- Joins a bought electric gripper to a robot's tool flange.
- Datum: the flange's axis and face, in mm.
- Flange, ISO 9409-1-40-4-M6: four M6 threads on a 40 circle at 45°, usable for 7.5; a recess 25 H7, 6 deep; a 6 H7 pin hole 20 from the axis, on z.
- Gripper: 88 across, with a round recess in its back, 66 across and 13 deep, for the part; held from its front by four M4x25 screws at y ±9, z ±27. 17 mm of each screw lies in the gripper.
- On the flange, the part must be centred and always go back at the same angle.
- Load: 5 kg held 172 from the flange; the wrist drives can put up to 34 N m on the joint.
- Indoors, coolant mist. 150 a year.

The two screw patterns don't match, so the adapter is bolted to the flange first and the gripper then to the adapter. It is a disc of 6061 aluminium, turned to 65.9 mm to enter the gripper's 66 mm recess, and drilled.

The M6 heads must vanish below the gripper's back. Sinking them 6.5 mm and clamping another 6.5 mm gives the 13 mm thickness. M6x12 screws then reach 5.5 mm into the flange, within its 7.5. The gripper's M4 screws find 8 mm of thread, two diameters.

When the 34 N m act across the M4 screws' short spacing, each carries 34 / (2 x 0.018) = 940 N. Across a diagonal, an M6 screw carries 34 / 0.04 = 850 N. Both are small for their size.

A spigot, 24.97 mm across and 2.5 mm high, centres the disc in the recess. A reamed 5 mm hole takes a stepped locating pin for the flange's pin hole, which sets the angle. The gripper's recess leaves 0.05 mm all round the disc, but its angle is set only by its screws, so its position must be checked whenever it is refitted. The middle has a 16 mm bore.

The model, in build123d:

```python
"""Gripper adapter. The flange's face lies on z = 0, and z points to the gripper; x and y here are the brief's y and z."""

import math
from collections import namedtuple
from build123d import *

X, Y, Z = Vector(1, 0, 0), Vector(0, 1, 0), Vector(0, 0, 1)
LEAD_IN = 0.5  # chamfer at the mouth of a seat
PLAY = 0.03
PITCH = {2: 0.4, 3: 0.5, 4: 0.7, 5: 0.8, 6: 1.0, 8: 1.25, 10: 0.75, 12: 1.0, 16: 1.0, 20: 1.0}
CLEAR = {2: 2.4, 3: 3.4, 4: 4.5, 5: 5.5, 6: 6.6, 8: 9}
COUNTERBORE = {3: 6, 4: 8, 5: 10, 6: 11}
RUN_ON = {"tapped": 2, "tapped flat": 1.6}  # pitches that the tap drill runs on past a blind thread
Holes = namedtuple("Holes", "spots way d depth kind sink", defaults=("through", None))  # kind: through, blind, pointed, tapped, tapped flat, tapped through, reamed; sink: (d, depth), depth 0 for a cone
Bore = namedtuple("Bore", "at way steps")  # steps: (d, depth from the mouth, True for a seat that fits)
Flat = namedtuple("Flat", "plane circles above")  # a milled face: what stands above the plane inside the outline goes
Fixing = namedtuple("Fixing", "pcd count thread start", defaults=(0,))


def facing(at, way):
    """The plane at a point whose normal is the given way."""
    way = Vector(way).normalized()
    across = Y if abs(way.X) > 0.99 else X
    return Plane(origin=at, x_dir=across - way * across.dot(way), z_dir=way)


def level(spots, z):
    return [Vector(x, y, z) for x, y in spots]


def both(spots):
    """Each spot and its mirror image."""
    return [(a, b * s) for a, b in spots for s in (1, -1)]


def polar(r, degrees):
    return r * math.cos(math.radians(degrees)), r * math.sin(math.radians(degrees))


def on(plane, spots):
    return [plane.from_local_coords(tuple(spot)) for spot in spots]


def ring(plane, fixing):
    """The spots of a bolt circle."""
    return on(plane, [polar(fixing.pcd / 2, fixing.start + 360 * k / fixing.count) for k in range(fixing.count)])


def moved(spots, by):
    return [spot + by for spot in spots]


def turned(section, at=(0, 0, 0), way=Z):
    """A body of revolution from its half section (r, along)."""
    half = Face(Wire.make_polygon([(r, 0, z) for r, z in section]))
    return Solid.revolve(half, 360, Axis.Z).moved(facing(at, way).location)


def cutters(feature, above=0.0):
    """The room that a milled face, a stepped bore or a row of holes takes out."""
    if isinstance(feature, Flat):
        return [drawn(*feature)]
    if isinstance(feature, Bore):
        section, top = [(0, above)], 0
        for d, depth, fits in feature.steps:
            edge = LEAD_IN * fits
            section += [(d / 2 + edge, -top or above), (d / 2 + edge, -top), (d / 2, -top - edge), (d / 2, -depth)]
            top = depth
        return [turned(list(dict.fromkeys(section + [(0, -top)])), feature.at, feature.way)]
    r, section = feature.d / 2, [(0, above)]
    if feature.sink:
        wide, deep = feature.sink[0] / 2, feature.sink[1]
        section += [(wide, above), (wide, -deep), (r, -deep or r - wide)]
    else:
        section += [(r, above)]
    section += [(r, -feature.depth)]
    if feature.kind in RUN_ON:
        core, floor = r - PITCH[feature.d] / 2, feature.depth + RUN_ON[feature.kind] * PITCH[feature.d]
        section += [(core, -feature.depth), (core, -floor), (0, -floor - core * math.tan(math.radians(20)) * (feature.kind == "tapped"))]
    else:
        section += [(0, -feature.depth - r * math.tan(math.radians(31)) * (feature.kind == "pointed"))]
    return [turned(list(dict.fromkeys(section)), spot, feature.way) for spot in feature.spots]


def cut(*features, above=0.0):
    """Takes holes, bores and solids out of the part that is being built."""
    for feature in features:
        add(cutters(feature, above) if isinstance(feature, (Holes, Bore, Flat)) else feature, mode=Mode.SUBTRACT)


def outline(circles, inset=0.0):
    """The face inside a band laid anticlockwise round circles (x, y, r); a negative radius is a hollow."""
    if len(circles) == 1:
        return Face(Wire.make_circle(circles[0][2] - inset, Plane(circles[0][:2])))
    round_ = [(Vector(x, y), r - inset) for x, y, r in circles]
    pairs = list(zip(round_, round_[1:] + round_[:1]))
    turns = [math.atan2((b - a).Y, (b - a).X) - math.acos((ra - rb) / (b - a).length) for (a, ra), (b, rb) in pairs]
    outs, edges = [Vector(math.cos(t), math.sin(t)) for t in turns], []
    for ((a, ra), (b, rb)), out, then in zip(pairs, outs, outs[1:] + outs[:1]):
        edges += [Edge.make_line(a + out * ra, b + out * rb), Edge.make_tangent_arc(b + out * rb, Vector(-out.Y, out.X), b + then * rb)]
    return Face(Wire(edges))


def drawn(plane, circles, length, inset=0.0):
    return Solid.extrude(plane * outline(circles, inset), plane.z_dir * length)


Pin = namedtuple("Pin", "shank head length")
DOWEL_IN, DOWEL_OUT = 6, 4  # a pin is pressed in this deep, and stands out this far at least


def pin_shank(length):
    return min(DOWEL_IN, length - DOWEL_OUT)


def head_holes(spots, way, pin):
    """Blind holes for what stands out: of a round dowel, where there are two spots, and of the diamond pin."""
    sizes = [pin.shank] * (len(spots) - 1) + [pin.head]
    return [Holes([spot], way, d, pin.length - pin_shank(pin.length) + LEAD_IN, "reamed") for spot, d in zip(spots, sizes)]


FLANGE_RECESS = (25, 6)
FLANGE_FIXING, TOOL_PIN = Fixing(40, 4, 6, 45), Pin(5, 6, 12)
FLANGE_PIN_HOLE = head_holes([Y * FLANGE_FIXING.pcd / 2], Z, TOOL_PIN)[0]
ADAPTER_D, ADAPTER_T, ADAPTER_SPIGOT = 66, 13, 2.5
ADAPTER_HOLES = Holes(ring(Plane.XY.offset(ADAPTER_T), FLANGE_FIXING), Z, CLEAR[6], ADAPTER_T, sink=(COUNTERBORE[6], 6.5))
GRIP_SCREWS = (9, 27)
ADAPTER_THREADS = Holes(level(both([(s * GRIP_SCREWS[0], GRIP_SCREWS[1]) for s in (1, -1)]), ADAPTER_T), Z, 4, ADAPTER_T, "tapped through")
ADAPTER_PIN_HOLE = Holes(moved(FLANGE_PIN_HOLE.spots, Z * ADAPTER_T), Z, TOOL_PIN.shank, ADAPTER_T, "reamed through")


def adapter_section():
    r, spigot = (ADAPTER_D - 0.1) / 2, (FLANGE_RECESS[0] - PLAY) / 2
    return [(spigot - LEAD_IN, -ADAPTER_SPIGOT), (spigot, LEAD_IN - ADAPTER_SPIGOT), (spigot, 0), (r, 0), (r, ADAPTER_T - LEAD_IN), (r - LEAD_IN, ADAPTER_T), (8, ADAPTER_T), (8, -ADAPTER_SPIGOT)]


with BuildPart() as adapter:
    add(turned(adapter_section()))
    cut(ADAPTER_HOLES, ADAPTER_THREADS, ADAPTER_PIN_HOLE)

result = adapter.part
```
